This is the tube of the small double-acting cylinder that lifts a model excavator's dozer blade. Distances run along the axis from the base pin.

- Oil at 4 MPa on either side of the piston. At full stroke the piston pushes 314 N against the gland.
- Base end: a mild steel cap, 12.5 mm outside, meets the tube at 13 mm and is welded there. Its 9.95 mm plug reaches 14 mm.
- Piston: 9.9 mm with a 1 mm O-ring, for a 10 mm bore. It is fitted from the rod end.
- Rod end: the gland's flange, 16.5 mm across, seats at 60.5 mm. Its plug reaches back to 52.5 mm and seals at 57.9 mm. Six M1.6 screws on a 13.4 mm circle enter 3.5 mm.
- An M3 banjo with a 5 mm copper seal feeds the rod side at 54.5 mm. Its stud enters 3 mm.
- 120 a year.

Pressure asks little of the wall: 1.25 mm at 4 MPa gives 4 x 10 / 2.5 = 16 MPa. The threads decide the shape. I turn the part from mild steel tube, which welds to the cap, and hone the bore to 10 mm for the seal.

The last 13 mm swell to a 16.5 mm collar with a 45 degree rise. It gives the gland screws metal to bite in, and the M3 port a useful depth of thread. The port lies midway between two screw holes, so they don't meet. A 5.5 mm spot face, 0.5 mm deep, cuts a full flat on the round collar for the copper seal.

The piston's O-ring must pass the port during assembly. A groove 0.3 mm deep with sloping sides takes the port's sharp edge away from the bore. A small lead-in at the mouth helps both seals enter.

The model, in build123d:

```python
"""Blade barrel."""

import math
from collections import namedtuple
from build123d import *

PITCH = {1.6: 0.35, 2: 0.4, 2.5: 0.45, 3: 0.5, 4: 0.7, 5: 0.8, 6: 1, 8: 1.25}
LEAD_IN = 0.3
SMALL_EYE = 4.1
Z = Vector(0, 0, 1)


def polar(r, angle, about=(0, 0)):
    return about[0] + r * math.cos(math.radians(angle)), about[1] + r * math.sin(math.radians(angle))


def bearing_of(a, b):
    return math.degrees(math.atan2(b[1] - a[1], b[0] - a[0]))


def circle_of(r, count, first=0):
    return [polar(r, first + 360 * k / count) for k in range(count)]


def facing(at, z_dir, x_dir=None):
    return Plane(origin=at, x_dir=x_dir, z_dir=z_dir).location


Bore = namedtuple("Bore", "bore barrel boss collar rod thread cord ball width pin shoulder port cap spigot flange gland collar_len neck piston stud")
BORE_10 = Bore(10, 12.5, 14.5, 16.5, 5, 3, 1, 5.5, 6, SMALL_EYE, 5.5, 8.5, 13, 14, 2.5, 8, 13, 9, 6, 5)
Ram = namedtuple("Ram", "name size head closed stroke base_port rod_port")
BLADE_RAM = Ram("Blade", BORE_10, 63, 74.3, 32.5, 180, 180)
GLAND_SCREWS, GLAND_SCREW_OUT = 6, 1.7
PORT = 3
PORT_SEAT = (5.5, 0.5)


def path(corners, closed=False):
    """Lines through (point, radius) corners, each corner rounded by its radius."""
    stops = []
    for k, (p, r) in enumerate(corners):
        if not r or not closed and k in (0, len(corners) - 1):
            stops.append((p, None, p))
            continue
        back, on = (corners[k - 1][0] - p).normalized(), (corners[(k + 1) % len(corners)][0] - p).normalized()
        half = math.radians(back.get_angle(on)) / 2
        stops.append((p + back * (r / math.tan(half)), p + (back + on).normalized() * (r / math.sin(half) - r), p + on * (r / math.tan(half))))
    return joined(stops, closed)


def joined(stops, closed=True):
    edges = []
    for k, (start, middle, end) in enumerate(stops):
        if middle is not None:
            edges.append(Edge.make_three_point_arc(start, middle, end))
        following = stops[(k + 1) % len(stops)][0]
        if (closed or k < len(stops) - 1) and (following - end).length > 1e-5:
            edges.append(Edge.make_line(end, following))
    return Wire(edges)


def shape(points):
    """A sketch through corners (x, y) or (x, y, radius)."""
    return Face(path([(Vector(p[0], p[1]), p[2] if len(p) > 2 else 0) for p in points], True))


def turned(profile):
    """Revolves corners (radius, z) or (radius, z, corner radius) about z."""
    revolve(Plane.XZ.location * shape(profile), Axis.Z)


def holes(d, places, way, depth, kind="drill", blind=False, sunk=0):
    """Drilled, flat-bottomed, reamed or tapped holes from places along way; a blind one ends in its pilot drill's point."""
    r, mouth = d / 2, sunk / 2
    profile = [(0, 0), (mouth, 0), (r, mouth - r)] if sunk else [(0, 0), (r, 0)]
    pilot, further = {"drill": (r, 0), "flat": (0, 0), "ream": (r - 0.1, 0.5), "tap": (r - PITCH.get(d, 0) / 2, 2 * PITCH.get(d, 0))}[kind]
    if blind:
        profile += [(r, depth), *([(pilot, depth), (pilot, depth + further)] if further else []), (0, depth + further + 0.6 * pilot)]
    else:
        profile += [(r, depth), (0, depth)]
    tool = Solid.revolve(Plane.XZ.location * shape(profile), 360, Axis.Z)
    add([facing(p, way) * tool for p in places], mode=Mode.SUBTRACT)


def tapped(m, places, way, depth, blind=True):
    holes(m, places, way, depth, "tap", blind)


def gland_circle(size):
    return circle_of(size.bore / 2 + GLAND_SCREW_OUT, GLAND_SCREWS)


def rod_port_z(ram):
    return ram.head - ram.size.flange - ram.size.gland + 2


def oil_port(r, angle, z, depth, blind):
    (d, deep), way = PORT_SEAT, Vector(*polar(-1, angle))
    holes(d, [(*polar(r, angle), z)], way, deep, "flat", blind=True)
    tapped(PORT, [(*polar(r - deep, angle), z)], way, depth - deep, blind)


ram = BLADE_RAM

s = ram.size
end, bore, collar = ram.head - s.flange, s.bore / 2, s.collar / 2
rise = (s.collar - s.barrel) / 2
relief = [(bore + deep, rod_port_z(ram) + z) for deep, z in ((0, 2.4), (0.3, 1.6), (0.3, -1.6), (0, -2.4))]
with BuildPart() as barrel:
    turned([(bore, s.cap), (s.barrel / 2, s.cap), (s.barrel / 2, end - s.collar_len), (collar, end - s.collar_len + rise), (collar, end), (bore + LEAD_IN, end), (bore, end - 0.8), *relief])
    tapped(1.6, [(*polar(s.bore / 2 + GLAND_SCREW_OUT, 30 + bearing_of((0, 0), p) + ram.rod_port), end) for p in gland_circle(s)], -Z, 4.6)
    oil_port(collar, ram.rod_port, rod_port_z(ram), collar - bore + 0.3, False)

result = barrel.part
```
